- A dice cup for backgammon: one hand shakes two 12 mm dice in it and throws them.
- During play, two cups stand end to end on a wooden block with a flat top of 158 x 36 mm.
- For storage it lies on its side in a case with 59 mm of height inside.
- It must stand without rocking, and its mouth should keep its shape in a squeezing hand.
- Used indoors.
- 6,000 a year, at low cost.

Two cups on a 158 mm block may each be 79 mm long at most, and a 36 mm wide top asks for a narrow foot. That leads to an oval: 78 x 38 mm over the rim, 80 mm high, tapering to a foot of about 70 x 30 mm. Lying down it needs some 38 mm of the 59.

At 6,000 a year, injection-moulded ABS is cheap and tough. The wall is 2 mm throughout, and 2.5 degrees of draft lets the deep core out.

A bead round the mouth, 2.5 mm high and 0.5 mm proud, stiffens the rim and hides the mould's parting line.

The plastic enters through the middle of the floor. A dimple there, 12 mm wide and 1 mm deep, keeps the cut-off mark clear of the block, so the cup doesn't rock on it. The floor rises inside by the same amount and keeps its thickness.

CAD program (CadQuery, mm):

```python
"""Cup."""

import cadquery as cq

CUP_L, CUP_W, CUP_H, CUP_WALL, CUP_DRAFT, CUP_FOOT_R = 77, 37, 80, 2, 2.5, 3
BEAD_OUT, BEAD_H = 0.5, 2.5
DIMPLE_D, DIMPLE_H = 12, 1  # in the cup's floor, so that it never stands on the mark of its sprue

mouth = cq.Workplane("XY", origin=(0, 0, CUP_H))
body = (
    mouth.slot2D(CUP_L, CUP_W, 90)
    .extrude(-CUP_H, taper=CUP_DRAFT)
    .faces("<Z")
    .edges()
    .fillet(CUP_FOOT_R)
)
bead = (
    mouth.slot2D(CUP_L + 2 * BEAD_OUT, CUP_W + 2 * BEAD_OUT, 90)
    .extrude(-BEAD_H)
    .faces("|Z")
    .edges()
    .fillet(BEAD_OUT)
)
hollow = (
    mouth.slot2D(CUP_L - 2 * CUP_WALL, CUP_W - 2 * CUP_WALL, 90)
    .extrude(CUP_WALL - CUP_H, taper=CUP_DRAFT)
    .faces("<Z")
    .edges()
    .fillet(CUP_FOOT_R - CUP_WALL)
)
dimple = cq.Workplane(obj=cq.Solid.makeCone(DIMPLE_D / 2, DIMPLE_D / 2 - 2 * DIMPLE_H, DIMPLE_H))

result = (
    body.union(bead)
    .cut(hollow)
    .union(dimple.translate((0, 0, CUP_WALL)))
    .cut(dimple)
)
```
